A thigh cuff hangs on the foot of an exoskeleton's leg strut and tilts with the thigh. This part joins the cuff's shell and strap to the pivot pin.

Datum: pivot axis; x backward, z up.

- The pin turns in the strut. Its end is 15 mm across with two flats 13 mm apart, 1.8 mm long, and has an M6 thread. Pin and bracket must turn as one.
- A 4 mm peg in the strut, 19 mm below the pivot, limits the tilt to 15 degrees each way. It reaches 3 mm past the bracket's outer face.
- The thigh shell has M3 threads at x = -20.5 and -30, z = ±9.
- A 38 mm strap, 1.2 mm thick, is looped on at x = 21.5.
- The thigh pushes with 156 N fore and aft, 64 mm inward of the bracket.
- Rain and sweat.
- 200 a year, one version for both legs, whose layouts are mirror images.

All the interfaces lie in one plane, so this is a plate: 4.76 mm 6061-T6, laser-cut, 66 x 66 mm overall. The thigh's push bends it with 156 x 0.064 = 10 N m. At the first row of screws that gives 10 N m / 187 mm³ = 53 MPa.

The pin's end sits in a milled seat 1.5 mm deep, with flats 13.12 mm apart. They take the twist, so the M6 screw doesn't. They lie above and below, out of the direction in which the push bends the pin.

Curved slots 4.8 mm wide stop the peg. There is one above and one below, so the same plate serves the other leg upside down.

The strap's slot is 43 x 5 mm, with a 6 mm bar behind it. Tumbling rounds its edges for the webbing, and anodising protects the plate from sweat.

CAD program (CadQuery, mm):

```python
"""Cuff bracket. x runs backward from the pivot axis, y up (the brief's z) and z outward, from the face that lies on the thigh shell."""

import math

import cadquery as cq

CUFF_TILT = 15
CLEAR = {2.5: 2.9, 3: 3.4, 4: 4.5, 5: 5.5, 6: 6.6}  # clearance holes
PIVOT_D = 15
PIVOT_FLATS = 13
PIVOT_SEAT_DEPTH = 1.5
PIVOT_SEAT_PLAY = 0.12
PIVOT_SEAT_CORNER = 1.6
PIVOT_SCREW = 6
TILT_PEG_D, TILT_PEG_R = 4, 19
BRACKET_T, BRACKET_H, BRACKET_FRONT, BRACKET_BACK, BRACKET_SLOT_Y, BRACKET_SLOT_W = 4.76, 66, 36, 30, 21.5, 5
BRACKET_SCREWS = tuple((y, z) for y in (-20.5, -30) for z in (-9, 9))
BELT_W = 38


def tilt_slot(middle):
    """The cutter for an arc slot about the pivot axis, centred on the angle middle."""

    def polar(r, angle):
        return r * math.cos(math.radians(angle)), r * math.sin(math.radians(angle))

    start, end = middle - CUFF_TILT + 0.9, middle + CUFF_TILT - 0.9
    inner = TILT_PEG_R - (TILT_PEG_D + 0.8) / 2
    outer = TILT_PEG_R + (TILT_PEG_D + 0.8) / 2
    return (
        cq.Workplane("XY")
        .moveTo(*polar(outer, start))
        .threePointArc(polar(outer, middle), polar(outer, end))
        .tangentArcPoint(polar(inner, end), relative=False)
        .threePointArc(polar(inner, middle), polar(inner, start))
        .tangentArcPoint(polar(outer, start), relative=False)
        .close()
        .extrude(BRACKET_T)
    )


def bracket_blank():
    """x runs backward. It has a tilt slot above and below, so that it serves both legs."""
    blank = (
        cq.Workplane("XY")
        .polyline([(-BRACKET_FRONT, -22), (-8, -BRACKET_H / 2), (8, -BRACKET_H / 2), (BRACKET_BACK, -26), (BRACKET_BACK, 26), (8, BRACKET_H / 2), (-8, BRACKET_H / 2), (-BRACKET_FRONT, 22)])
        .close()
        .extrude(BRACKET_T)
        .edges("|Z")
        .fillet(6)
    )
    for middle in (90, 270):
        blank = blank.cut(tilt_slot(middle))
    belt_slot = cq.Workplane("XY").center(BRACKET_SLOT_Y, 0).slot2D(BELT_W + 5, BRACKET_SLOT_W, 90).extrude(BRACKET_T)
    return blank.cut(belt_slot)


def pivot_seat():
    """Its flats lie above and below, where the thigh's push doesn't bend the pin."""
    r = (PIVOT_D + PIVOT_SEAT_PLAY) / 2
    y = (PIVOT_FLATS + PIVOT_SEAT_PLAY) / 2
    x = math.sqrt(r**2 - y**2)
    return (
        cq.Workplane("XY", origin=(0, 0, BRACKET_T))
        .moveTo(-x, -y)
        .lineTo(x, -y)
        .threePointArc((r, 0), (x, y))
        .lineTo(-x, y)
        .threePointArc((-r, 0), (-x, -y))
        .close()
        .extrude(-PIVOT_SEAT_DEPTH)
        .edges("|Z")
        .fillet(PIVOT_SEAT_CORNER)
    )


result = (
    bracket_blank()
    .cut(pivot_seat())
    .faces(">Z")
    .workplane(origin=(0, 0, BRACKET_T))
    .pushPoints([(0, 0)])
    .hole(CLEAR[PIVOT_SCREW])
    .faces(">Z")
    .workplane(origin=(0, 0, BRACKET_T))
    .pushPoints(BRACKET_SCREWS)
    .hole(CLEAR[3])
)
```
